A prosthetic wrist hangs on two bone implants. Each implant's holder ends in a ball, gripped between two identical pieces that face each other in a track. Design that piece. Distances count from the ball's centre.

- Ball: 11 mm, cut flat 2.3 mm from its centre on the hand side. On the arm side it has a 6.5 mm neck that must be free to lean 12°.
- Clamping: an M3 set screw presses one piece's back with 1,250 N. The ball must be gripped before the pieces meet.
- Track walls: 9 mm away on one side and 9.3 mm on the other.
- One track is 15.4 mm wide with 1.6 mm corner radii. The other leaves 7.2 mm along the arm. The piece must suit both.
- One of the two balls has a 2 mm cross pin, 14 mm long, along the clamping direction. Each end may push sideways with 600 N.
- 400 pieces a year, worn near skin.

One shape has to serve both tracks, so each track sets one dimension: 15.2 mm long for the first and 7 mm high for the second. The back lies 9 mm from the ball's centre. Its two end edges have 1.8 mm chamfers, which clear the track's 1.6 mm corners even with the piece against one side. Chamfers of 1.1 mm would be too small: with the piece centred, the corner is still 1.6 − √(1.6² − 0.4²) = 0.05 mm high where such a chamfer meets the back, and 0.08 mm with the piece against one side, so the piece on the 9 mm wall would stand on its edges under the clamp. Tumbling rounds the edges that are left.

The front face stops 0.5 mm short of the centre. Two pieces therefore keep a 1 mm gap, and the screw's force goes into the ball.

The height also decides the tilt. At 3.5 mm from the centre the spherical seat opens to a radius of 4.24 mm, and the neck leaning 12° needs 4.07 mm.

A flat-bottomed 2.05 mm hole takes the pin's end, which stands 1.5 mm out of the ball. At 600 N it bears with 600 / (2.02 × 1.5) = 198 MPa, below the roughly 275 MPa yield of 6061-T6. The clamp puts only about 20 MPa on the ball seat. Outline and seat are milled from one side, then the piece is faced to thickness.

The part in CadQuery (millimetres):

```python
"""Seat half. Half of a ball seat; z points from the ball toward the wall"""

import cadquery as cq

PLAY = 0.05
BALL_D = 11
TILT_PIN = 14
JAW_LENGTH = 15.2
JAW_HEIGHT = 7
JAW_FACE = 0.5
JAW_BACK = 9
JAW_CHAMFER = 1.8  # clears the track's 1.6 mm corners, also with the piece against one side
PIN_D = 2

jaw_bore = (
    cq.Workplane("XY", origin=(0, 0, BALL_D / 2 - 0.2))
    .circle((PIN_D + PLAY) / 2)
    .extrude((TILT_PIN - BALL_D) / 2 + 0.4)
)

ends = [(JAW_LENGTH / 2 + JAW_BACK - JAW_CHAMFER, 0), (JAW_LENGTH / 2 - JAW_CHAMFER, JAW_BACK)]
chamfers = (
    cq.Workplane("XZ")
    .polyline(ends + [(-x, z) for x, z in reversed(ends)])
    .close()
    .extrude(JAW_HEIGHT, both=True)
)

result = (
    cq.Workplane("XY", origin=(0, 0, JAW_FACE))
    .rect(JAW_LENGTH, JAW_HEIGHT)
    .extrude(JAW_BACK - JAW_FACE)
    .edges("|Z")
    .fillet(0.8)
    .intersect(chamfers)
    .cut(cq.Workplane("XY").sphere(BALL_D / 2))
    .cut(jaw_bore)
)
```
